Thirty-two fibre leads leave one end of a flat metal case. This piece closes that end and positions the leads. Measure from its inner face, at the middle of the case's height.

- The trough below is 25.8 mm wide inside, with walls 3.0 mm high and 0.5 mm floor corners. The lid's inside is 3.5 mm above the floor and 27.0 mm wide, with 0.5 mm corners.
- Silicone adhesive bonds the piece to the trough and the lid.
- The leads are plastic tubes 0.9 mm across, in two rows of 16. All point away from a focus 10.6 mm behind the inner face. They touch at their mouths, which lie in that face; the outermost are 7.2 mm off centre, at 34 degrees.
- A 5 N pull on any tube must pass into the metal floor. Poured epoxy holds 1 MPa on the tubes.
- Up to 5 mm of the case's length is free.
- Dust stays out from -40 to +85 °C.

Quantity: 50,000 a year.

The tubes need sealing and the epoxy needs a mould around it, so one silicone piece does both. Compression moulding suits it, because rubber strips off splayed pins.

Along its 4.5 mm there is a 0.5 mm dam, a well 3 mm long and a 1 mm outer wall. The well is 22 mm wide and open below, so the resin bonds to the metal floor. On each tube it covers π x 0.9 x 3 = 8.5 mm², good for 8.5 N at 1 MPa.

The holes are 0.8 mm and grip the 0.9 mm tubes. At the outer wall the splay leaves about 0.4 mm of rubber between holes. At the mouths only 0.1 mm would remain, too thin to mould or keep, so there the holes run into one slot, 15 x 1.4 mm, with scalloped edges. A resin that doesn't run is needed behind it.

The body fills the trough at 25.8 mm wide. Ears 27 mm wide reach over the trough's walls and shut the corners under the lid. The adhesive makes the seal: fitted dry, the rubber would shrink about 0.4 mm across from 20 to -40 °C and let dust in.

The model, in FreeCAD:

```python
"""Output boot."""

from math import sinh
import FreeCAD as App
import Part
from FreeCAD import Vector

LEAD_D = 0.9
CASE_W = 28
CASE_H = 4.5
SHEET, BOND = 0.5, 0.1  # bears a thumb's 50 N across the case
BEND_R = SHEET  # the long edges are as sharp as 304 bends
CHANNEL_W, CHANNEL_H = CASE_W - 2 * (SHEET + BOND), CASE_H - SHEET - BEND_R
END_W, END_H = CHANNEL_W - 2 * SHEET, CASE_H - 2 * SHEET  # the boot fills the case's section
DAM_L, ANCHOR_L, WALL_L = 0.5, 3, 1  # through a boot from inside: a dam, a well for the resin, the outer wall
END_L = DAM_L + ANCHOR_L + WALL_L
OUTPUT_WELL = 22
HOLE_D, SLOT_W, SLOT_H = 0.8, 15, 1.4  # the boots grip each tube; in the output dam the holes run together
COLUMNS, ROWS, FOCUS = 16, 2, 10.6  # the tubes point at a focus inside, so that each fibre runs in one arc of R30 or more


def rays(columns, rows):
    """The tubes' ways through a boot, z along each. Their mouths lie side by side in the dam's inner face."""
    mouths = [Vector(FOCUS * sinh((column - (columns - 1) / 2) * LEAD_D / FOCUS), (row - (rows - 1) / 2) * LEAD_D, 0)
              for column in range(columns) for row in range(rows)]
    return [App.Placement(mouth, App.Rotation(-mouth, Vector(), mouth + Vector(0, 0, FOCUS), "ZXY"))
            for mouth in mouths]


OUTPUT_RAYS = rays(COLUMNS, ROWS)


def end_boot(tubes, well):
    ear_x, ear_y, top = CASE_W / 2 - SHEET, CHANNEL_H - CASE_H / 2, END_H / 2
    bend_x = ear_x - BEND_R
    outline = Part.Wire([  # ears shut the corners over the channel's walls
        Part.makeLine(Vector(-ear_x, ear_y, 0), Vector(ear_x, ear_y, 0)),
        Part.makeCircle(BEND_R, Vector(bend_x, ear_y, 0), Vector(0, 0, 1), 0, 90),
        Part.makeLine(Vector(bend_x, top, 0), Vector(-bend_x, top, 0)),
        Part.makeCircle(BEND_R, Vector(-bend_x, ear_y, 0), Vector(0, 0, 1), 90, 180),
    ])
    ears = Part.Face(outline).extrude(Vector(0, 0, END_L))

    boot = Part.makeBox(END_W, END_H, END_L, Vector(-END_W / 2, -END_H / 2, 0))
    long_edges = [edge for edge in boot.Edges
                  if edge.BoundBox.YMax < 0 and edge.BoundBox.ZLength > END_L / 2]
    boot = boot.makeFillet(BEND_R, long_edges).fuse(ears).removeSplitter()

    # walled on four sides, and shut below by the channel's floor
    boot = boot.cut(Part.makeBox(well, END_H, ANCHOR_L, Vector(-well / 2, -END_H / 2, DAM_L)))
    for tube in tubes:
        hole = Part.makeCylinder(HOLE_D / 2, 3 * END_L, Vector(0, 0, -1.5 * END_L))
        hole.Placement = tube
        boot = boot.cut(hole)
    return boot


slot = Part.makeBox(SLOT_W, SLOT_H, DAM_L, Vector(-SLOT_W / 2, -SLOT_H / 2, 0))

result = end_boot(OUTPUT_RAYS, OUTPUT_WELL).cut(slot)
Part.show(result)
```
